The two drive wheels of a 68 kg robot ride on soft, separate springs. This part links them, so that the body does not lean, yet both wheels can rise together freely.

Datum: the axis of two bearings under the chassis, x across the robot.

- Bearings: 12 mm wide, centred at x = ±86, bored to suit the part. The chassis plate is 7 mm above the axis.
- Wheel carriages: each has a 5 mm thick lug with an 11 mm hole for a rubber grommet, at x = ±132, 102.5 mm behind the axis and 9 mm below it.
- Each lug moves 10 mm up and down.
- With one lug 1 mm up and the other 1 mm down, each must be resisted by at least 15 N.
- Indoors, close to a floor that is mopped.
- Yearly need: 600.

A U-shaped torsion bar does this with one piece: if both lugs rise, it merely turns in its bearings; if they part, it twists. I bend it from 8 mm spring steel wire, with two bends of 20 mm radius in one plane, and then give it a zinc-flake coat, about 0.01 mm thick, against rust. Oil would soon be washed off so close to a mopped floor, and rust pits start cracks; zinc plating can make spring steel brittle.

The middle is 264 mm long and each lug sits 103 mm out on its arm. Twist alone gives about 23 N for 1 mm up and 1 mm down; bending of the arms brings that to about 18 N. A 7 mm wire would give under 11 N and miss the target. With the lugs fully crossed, 10 mm each way, about 180 N × 103 mm bends the arm's root to 370 MPa, which spring steel takes.

The arms run 14 mm past the lugs' centres, so they stay in their grommets as they swing.

The part in build123d (millimetres):

```python
"""Anti roll bar."""

from build123d import *

FRONT = (0, -1, 0)
CHASSIS_Z = 66
SADDLE_HALF = 30
CLAMP_T = 5
ROLL_BAR_D, ROLL_BAR_R, ROLL_BAR_X, ROLL_BAR_Y, ROLL_BAR_TIP = 8, 20, 132, -130, 14
BLOCK_H = 7
ROLL_BAR_Z = CHASSIS_Z - BLOCK_H
LUG_Z = 50
ROLL_ARM = Vector(0, CLAMP_T / 2 - SADDLE_HALF - ROLL_BAR_Y, LUG_Z - ROLL_BAR_Z)  # from the blocks to the lugs
ROLL_BAR_REACH = round(ROLL_ARM.length) + ROLL_BAR_TIP

with BuildPart() as bar:
    with BuildLine():
        FilletPolyline((-ROLL_BAR_X, ROLL_BAR_REACH), (-ROLL_BAR_X, 0), (ROLL_BAR_X, 0), (ROLL_BAR_X, ROLL_BAR_REACH), radius=ROLL_BAR_R)
    with BuildSketch(Plane(origin=(-ROLL_BAR_X, ROLL_BAR_REACH, 0), z_dir=FRONT)):
        Circle(ROLL_BAR_D / 2)
    sweep()

result = bar.part
```
